This is the inner half of a gearbox that drives two wheels on one side of a classroom robot. The same piece must serve left and right, with the motor always forward.

- Datum: seam plane, midway between the axles; x along the robot, y up, z into this half.
- Two 2 mm axles turn at (±31.5, 0); their gears' hubs begin at z = 4.4.
- Three 2 × 11.8 pins at x = −13, 0, 13, y = 8.24, carry gears. The middle one begins at z = 1.9, the forward one at 4.4, with a wheel of 21.5 diameter at z = 3.0 to 4.4. The rear pin's gear stands on a spacer that rests on this half.
- Motor: axis 25.23 ahead of the middle, y = 10.83, face at z = 6.5, boss 6.1 × 1.6. Its cup sits at z = 12.5, with screws 14.5 either side of the axis.
- Deck underside at y = 22.5: M3 bolts at x = ±6, 2.4 pins at x = ±20, all on the seam.
- A cover closes the seam.
- Load: up to 7.9 N at an axle. Greased, indoors. 6,000 a year.

To serve both sides, the case is symmetric front to back, with a motor seat at each end; one stays empty. It is moulded in ABS with 1.5 mm walls and parted at the seam.

Thrust bosses leave the gears 0.15 mm of play. The centre boss is 3.85 mm across, not 4.4 like the rest, because the neighbouring 21.5 mm wheel would pass a 4.4 mm boss with only 0.05 mm to spare. The axles run in plain 2.2 mm bores and end flush with the outside. Of each bore's 1.95 mm, the 0.2 mm lead-in and the 0.3 mm chamfer on the axle's end carry nothing, which leaves 1.45 mm: 7.9 N / (2 × 1.45) = 2.7 MPa, low enough at this slow speed. The pin holes are blind, with a pad outside that leaves 1.2 mm behind them.

Four posts, 6 mm high, stand ready for the motor cup's screws, two at each motor seat. The roof is notched on the seam, half a hole for each bolt and deck pin, so no slide is needed. Ribs beside each bolt head stop it turning when its nut is tightened. Two 1.8 mm pegs locate the cover, and two bosses take its screws.

The model, in CadQuery:

```python
"""Gearbox case. The inner half. It has a motor seat at each end, so that one moulding serves both sides"""

import math
import cadquery as cq

SIDES = (1, -1)  # the case's two ends, along x
DRAFT = 0.6
M3_HOLE = 3.2
NUT_AF = 5.5
TAPPING_PILOT = 1.75
DECK_UNDER = 47
DOWEL_Y = 20
DOWEL_D = 2.4
DOWEL_PLAY = 0.15
WHEELBASE = 63
TYRE_D = 49
AXLE_Z = TYRE_D / 2
RUNNING_BORE = 2.2  # greased
BOX_T, BOX_WALL = 13, 1.5
BOX_END, BOX_BOTTOM, BOX_SHOULDER, BOX_TOP = 44, -4.8, 17, DECK_UNDER - AXLE_Z
BOX_SKID, BOX_HUMP = 9, 27  # the bevel under each end, half the length of the raised middle
BOX_FLOOR = BOX_T / 2 - BOX_WALL
BOLT_Y = 6
BOLT_HEAD = 2
COVER_SCREWS = [(s * WHEELBASE / 2, 13.5) for s in SIDES]
PEGS, PEG_D, PEG_H = [(s * 24.5, 20) for s in SIDES], 1.8, 2
BOSS_D, CENTRE_BOSS_D = 4.4, 3.85  # the big wheels' teeth pass close by the centre pin
BOLT_RIB_W, BOLT_RIB_H, BOLT_REST_D = 1.05, 1.6, 1.4  # ribs keep each bolt from turning, and a pin keeps it from dropping in
MODULE = 0.5
SHIFT = 0.5  # plus on the small gears, minus on the big wheels, none on the axle gears
PINION_TEETH, SMALL_TEETH, WHEEL_TEETH, AXLE_TEETH = 8, 10, 42, 40
BIG_W = 1.4
FLOAT = 0.15
GEAR_GAP = 1.1
PIN_SEAT = 6.5
PIN_HOLE = 2.05
PIN_PITCH = MODULE * (SMALL_TEETH + WHEEL_TEETH) / 2
AXLE_REACH = MODULE * ((WHEEL_TEETH + AXLE_TEETH) / 2 - SHIFT)
PIN_Y = math.sqrt(AXLE_REACH ** 2 - (WHEELBASE / 2 - PIN_PITCH) ** 2)
PINS = [(k * PIN_PITCH, PIN_Y) for k in (-1, 0, 1)]
PIN_BOSSES = (BOSS_D, CENTRE_BOSS_D, BOSS_D)
AXLES = [(s * WHEELBASE / 2, 0) for s in SIDES]
FIRST_Z = -4.4
SECOND_Z = FIRST_Z + BIG_W + GEAR_GAP
MOTOR_BOSS_D = 6.1
MOTOR_REACH, MOTOR_RISE = MODULE * (PINION_TEETH + WHEEL_TEETH) / 2, 12
MOTOR_X = PIN_PITCH + MOTOR_REACH * math.cos(math.radians(MOTOR_RISE))
MOTOR_Y = PIN_Y + MOTOR_REACH * math.sin(math.radians(MOTOR_RISE))
CUP_POST = 6
CUP_EAR_X = 14.5


def facing_down(z):
    return cq.Workplane(cq.Plane(origin=(0, 0, z), xDir=(-1, 0, 0), normal=(0, 0, -1)))


def box_outline(inset):
    half = [(BOX_END - BOX_SKID, BOX_BOTTOM), (BOX_END, 0.5), (BOX_END, BOX_SHOULDER), (BOX_HUMP, BOX_SHOULDER), (BOX_HUMP, BOX_TOP)]
    points = half + [(-x, y) for x, y in half[::-1]]
    outline = cq.Wire.makePolygon([cq.Vector(x, y, 0) for x, y in points], close=True)
    if inset:
        outline = outline.offset2D(-inset, "intersection")[0]
    return cq.Sketch().face(outline).vertices().fillet(0.6 if inset else 1)


def roof_notches(reach):
    """The bolts and the deck's pins pass the roof on the seam, half in each moulding. The pins fit closely only sideways."""
    return (
        cq.Workplane("XZ", origin=(0, BOX_TOP - BOX_WALL - 0.3, 0))
        .pushPoints([(s * BOLT_Y, 0) for s in SIDES])
        .circle(M3_HOLE / 2)
        .pushPoints([(s * DOWEL_Y, 0) for s in SIDES])
        .slot2D(0.6 + DOWEL_D + DOWEL_PLAY, DOWEL_D + DOWEL_PLAY)
        .extrude(-reach)
    )


def shaft_seat(x, y, face, d, end, boss_d=BOSS_D):
    """A thrust boss that stands on the floor, and the hole in it for a pin or an axle, with its lead-in."""
    base = cq.Vector(x, y, face)
    boss = cq.Workplane(obj=cq.Solid.makeCone(boss_d / 2, boss_d / 2 + 0.05, BOX_FLOOR - face, base))
    hole = (
        cq.Workplane("XY", origin=(x, y, face))
        .circle(d / 2)
        .extrude(end - face)
        .union(cq.Workplane(obj=cq.Solid.makeCone(d / 2 + 0.2, d / 2, 0.2, base)))
    )
    return boss, hole


def box_half():
    """What case and cover share: the shell, screw bosses, corner bosses and the bolt heads' pockets."""
    roof = BOX_TOP - BOX_WALL
    half = (
        cq.Workplane("XY")
        .placeSketch(box_outline(0))
        .extrude(BOX_T / 2, taper=DRAFT)
        .faces(">Z")
        .edges()
        .fillet(0.6)
    )
    cavity = (
        cq.Workplane("XY")
        .placeSketch(box_outline(BOX_WALL))
        .extrude(BOX_FLOOR, taper=DRAFT)
        .faces(">Z")
        .edges()
        .fillet(0.4)
    )
    half = half.cut(cavity)
    for x, y in COVER_SCREWS:
        half = half.union(
            facing_down(BOX_FLOOR)
            .moveTo(x - BOSS_D / 2, y)
            .threePointArc((x, y - BOSS_D / 2), (x + BOSS_D / 2, y))
            .lineTo(x + BOSS_D / 2, BOX_SHOULDER - 0.5)
            .lineTo(x - BOSS_D / 2, BOX_SHOULDER - 0.5)
            .close()
            .extrude(BOX_FLOOR, taper=DRAFT)
        )
    corner_bosses = cq.Sketch().push(PEGS).rect(PEG_D + 2.2, PEG_D + 2.2).reset().vertices().fillet(1.2)
    half = half.union(facing_down(BOX_FLOOR).placeSketch(corner_bosses).extrude(BOX_FLOOR, taper=DRAFT))
    rib_pitch = NUT_AF + 0.2 + BOLT_RIB_W
    half = half.union(
        facing_down(BOX_FLOOR)
        .pushPoints([(s * BOLT_Y + t * rib_pitch / 2, roof + 0.6 - (BOLT_RIB_H + 0.6) / 2) for s in SIDES for t in SIDES])
        .rect(BOLT_RIB_W, BOLT_RIB_H + 0.6)
        .extrude(BOX_FLOOR, taper=DRAFT)
    )
    half = half.union(
        facing_down(BOX_FLOOR)
        .pushPoints([(s * PIN_PITCH / 2, roof - BOLT_HEAD - 0.1 - BOLT_REST_D / 2) for s in SIDES])
        .circle(BOLT_REST_D / 2)
        .extrude(BOX_FLOOR, taper=DRAFT)
    )
    return half.cut(roof_notches(2 * BOX_WALL))


CUP_POSTS = [(s * (MOTOR_X + t * CUP_EAR_X), MOTOR_Y) for s in SIDES for t in SIDES]

outside, pad = BOX_T / 2, PIN_SEAT + 1.2
seats = [shaft_seat(*centre, FLOAT - z, PIN_HOLE, PIN_SEAT, d) for centre, z, d in zip(PINS, (FIRST_Z, SECOND_Z, FIRST_Z), PIN_BOSSES)]
seats += [shaft_seat(*centre, FLOAT - FIRST_Z, RUNNING_BORE, outside) for centre in AXLES]

case = box_half()
for boss, _ in seats:
    case = case.union(boss)

# a pad behind the pins' blind holes
case = case.union(
    cq.Workplane("XY", origin=(*PINS[1], outside))
    .slot2D(2 * PIN_PITCH + 4, 4)
    .extrude(pad - outside, taper=2)
)
case = case.union(
    cq.Workplane("XY", origin=(0, 0, outside))
    .pushPoints(CUP_POSTS)
    .circle(2.5)
    .extrude(CUP_POST, taper=1)
)
for x, y in CUP_POSTS:
    pilot = cq.Solid.makeCone(TAPPING_PILOT / 2 - 0.05, TAPPING_PILOT / 2 + 0.02, CUP_POST, cq.Vector(x, y, outside))
    case = case.cut(cq.Workplane(obj=pilot))
for _, hole in seats:
    case = case.cut(hole)
case = case.cut(
    cq.Workplane("XY", origin=(0, 0, BOX_FLOOR))
    .pushPoints([(s * MOTOR_X, MOTOR_Y) for s in SIDES])
    .circle(MOTOR_BOSS_D / 2 + 0.05)
    .extrude(BOX_WALL)
)
case = case.cut(cq.Workplane("XY").pushPoints(COVER_SCREWS).circle(TAPPING_PILOT / 2).extrude(outside))
case = case.union(cq.Workplane("XY").pushPoints(PEGS).circle(PEG_D / 2).extrude(-PEG_H))
for x, y in PEGS:  # cored behind the pegs
    core = cq.Solid.makeCone(0.8, PEG_D / 2, BOX_FLOOR, cq.Vector(x, y, outside - BOX_FLOOR))
    case = case.cut(cq.Workplane(obj=core))
case = case.faces("<Z").edges().chamfer(0.3)

result = case
```
